We need 200 bulkheads a year to carry the balance motor of a small robot motorcycle. The datum is the middle of the motor's mounting face; y points rearward, z up, in mm.

The motor lies ahead of the face: 42 across, with a pilot 12 across and 2 high, and three M3 threads on a 28 circle, one at the top. It runs warm. Its shaft carries a flywheel whose hub, 22 across, begins at y 6.5; the flywheel, 60 across, begins at y 14.5.

Two side plates stand 30 apart. Each has holes for 2.9 mm screws at y/z 1.5/31.5 and 7/-19, and locating pegs, 3 across and 1.6 long, at 1.5/25.5 and 2.9/-19. A deck lies on top at z 34.5 and takes its fore-and-aft position from this part through a groove 2.2 wide and 1.4 deep at y 1.5.

Worst loads: 12 N along the shaft when the bike hits a wall, and 0.04 N m of motor torque.

The motor's warmth rules out PLA, which softens early, so this is a PETG print. It stands on its side, so that the motor's weight and knocks bend it along the layers.

The wall behind the motor is 3 mm thick. A 12 N knock on its 50 mm span gives at most 150 N mm. Across the pilot hole 17.7 mm of width remains, so the stress is 150 / 26.6 = 5.6 MPa, which PETG bears easily.

The side screws need more thickness round them than 3 mm, so the wall thickens to a 7 mm bar at the top and to a foot, 7 mm high, at the bottom. The foot ends at y 10.5, 4 mm short of the flywheel. On each end, one peg sits in a round hole and the other in a slot, so their spacing need not be exact. A ridge 2 mm wide and 1.2 mm high enters the deck's groove.

The model, in FreeCAD:

```python
"""Bulkhead. Carries the balance motor by its face. Origin: the middle of that face.
The places listed below are the frame's: y from the front axle, z from the floor."""

from math import cos, radians, sin

import FreeCAD as App
import Part
from FreeCAD import Vector

FLYWHEEL_Z = 57.5
M3_CLEAR = 3.4
PILOT = 2.3
BOSS = 7  # width of a bar that takes a frame screw
LEAD_IN = 0.4  # chamfer on the ridge and at the mouths of the side screws' holes
HALF_IN = 15
FRAME_TOP = 92
TOP_ROW_Z = 89
TOP_ROW_Y = 88
TRAY_SCREW_Y = (41, 93.5)
BULKHEAD_SCREWS = [(TOP_ROW_Y, TOP_ROW_Z), (TRAY_SCREW_Y[1], 38.5)]
LOCATOR_D, LOCATOR_L, LOCATOR_PLAY, LOCATOR_SLOT = 3, 1.6, 0.2, 0.6
LOCATOR_HOLE_D, LOCATOR_HOLE_L = LOCATOR_D + LOCATOR_PLAY, LOCATOR_L + LOCATOR_PLAY
BULKHEAD_PEGS = [(TOP_ROW_Y, 83), (89.4, BULKHEAD_SCREWS[1][1])]
DECK_KEY = (2, 1.2)  # a ridge on the bulkhead locates the deck
MOTOR_FACE_Y = 86.5
MOTOR_PCD = 28
MOTOR_PILOT_D = 12
BULKHEAD_T = 3
SIDES = (-1, 1)
BULKHEAD_AT = (0, MOTOR_FACE_Y, FLYWHEEL_Z)


def elevation(origin, y, z, x=0):
    """A point at x, dimensioned in the frame's (y, z), for a piece that has its origin there."""
    return Vector(x, y, z) - Vector(*origin)


def outward(side, x, y, z):
    """On the left (1) or the right (-1), x from the middle, with z pointing out."""
    return App.Placement(Vector(side * x, y, z), App.Rotation(Vector(0, 1, 0), side * 90))


def on_ends(origin, places):
    """Both ends of a cross piece that has its origin there, at places in the frame's (y, z)."""
    shift = App.Placement(Vector(*[-v for v in origin]), App.Rotation())
    return [shift * outward(side, HALF_IN, *at) for side in SIDES for at in places]


def peg_holes(origin, pegs, side):
    """A round hole and a slot in line with it, on one end of a cross piece."""
    r = LOCATOR_HOLE_D / 2
    first, second = [elevation(origin, y, z, side * HALF_IN) for y, z in pegs]
    hole = Part.makeCylinder(r, LOCATOR_HOLE_L, first, Vector(-side, 0, 0))

    along = (second - first).normalize()
    across = Vector(1, 0, 0).cross(along) * r
    a = second + along * (LOCATOR_SLOT / 2)
    b = second - along * (LOCATOR_SLOT / 2)
    outline = Part.Wire([
        Part.Arc(a + across, a + along * r, a - across).toShape(),
        Part.LineSegment(a - across, b - across).toShape(),
        Part.Arc(b - across, b - along * r, b + across).toShape(),
        Part.LineSegment(b + across, a + across).toShape(),
    ])
    slot = Part.Face(outline).extrude(Vector(-side * LOCATOR_HOLE_L, 0, 0))
    return [hole, slot]


(top_y, top_z), (foot_y, foot_z) = BULKHEAD_SCREWS
back_y = MOTOR_FACE_Y + BULKHEAD_T
boss_z = BULKHEAD_PEGS[0][1] - LOCATOR_D
key_y, key_z = DECK_KEY[0] / 2, FRAME_TOP + DECK_KEY[1]

section = [
    (MOTOR_FACE_Y, foot_z - BOSS / 2),
    (foot_y + BOSS / 2, foot_z - BOSS / 2),
    (foot_y + BOSS / 2, foot_z + BOSS / 2),
    (back_y, foot_z + BOSS / 2),
    (back_y, boss_z),
    (top_y + BOSS / 2, boss_z),
    (top_y + BOSS / 2, FRAME_TOP),
    (top_y + key_y, FRAME_TOP),
    (top_y + key_y, key_z - LEAD_IN),
    (top_y + key_y - LEAD_IN, key_z),
    (top_y - key_y + LEAD_IN, key_z),
    (top_y - key_y, key_z - LEAD_IN),
    (top_y - key_y, FRAME_TOP),
    (top_y - BOSS / 2, FRAME_TOP),
    (top_y - BOSS / 2, boss_z),
    (MOTOR_FACE_Y, boss_z),
]
points = [elevation(BULKHEAD_AT, y, z, -HALF_IN) for y, z in section]
bulkhead = Part.Face(Part.makePolygon(points + points[:1])).extrude(Vector(2 * HALF_IN, 0, 0))

corner = elevation(BULKHEAD_AT, back_y, foot_z + BOSS / 2)
bulkhead = bulkhead.makeFillet(2, [e for e in bulkhead.Edges if e.CenterOfMass.distanceToPoint(corner) < 0.01])

cuts = [
    Part.makeCylinder(PILOT / 2, 2 * HALF_IN, elevation(BULKHEAD_AT, y, z, -HALF_IN), Vector(1, 0, 0))
    for y, z in BULKHEAD_SCREWS
]
cuts.append(Part.makeCylinder(MOTOR_PILOT_D / 2 + 0.15, BULKHEAD_T, Vector(0, 0, 0), Vector(0, 1, 0)))
for angle in (90, 210, 330):
    at = Vector(cos(radians(angle)), 0, sin(radians(angle))) * (MOTOR_PCD / 2)
    cuts.append(Part.makeCylinder(M3_CLEAR / 2, BULKHEAD_T, at, Vector(0, 1, 0)))
bulkhead = bulkhead.cut(cuts)

sink_r = PILOT / 2 + LEAD_IN
countersink = Part.makeCone(sink_r, 0, sink_r, Vector(0, 0, 0), Vector(0, 0, -1))
cuts = [countersink.transformed(at.toMatrix()) for at in on_ends(BULKHEAD_AT, BULKHEAD_SCREWS)]
for side in SIDES:
    cuts += peg_holes(BULKHEAD_AT, BULKHEAD_PEGS, side)
bulkhead = bulkhead.cut(cuts)

result = bulkhead.removeSplitter()
Part.show(result)
```
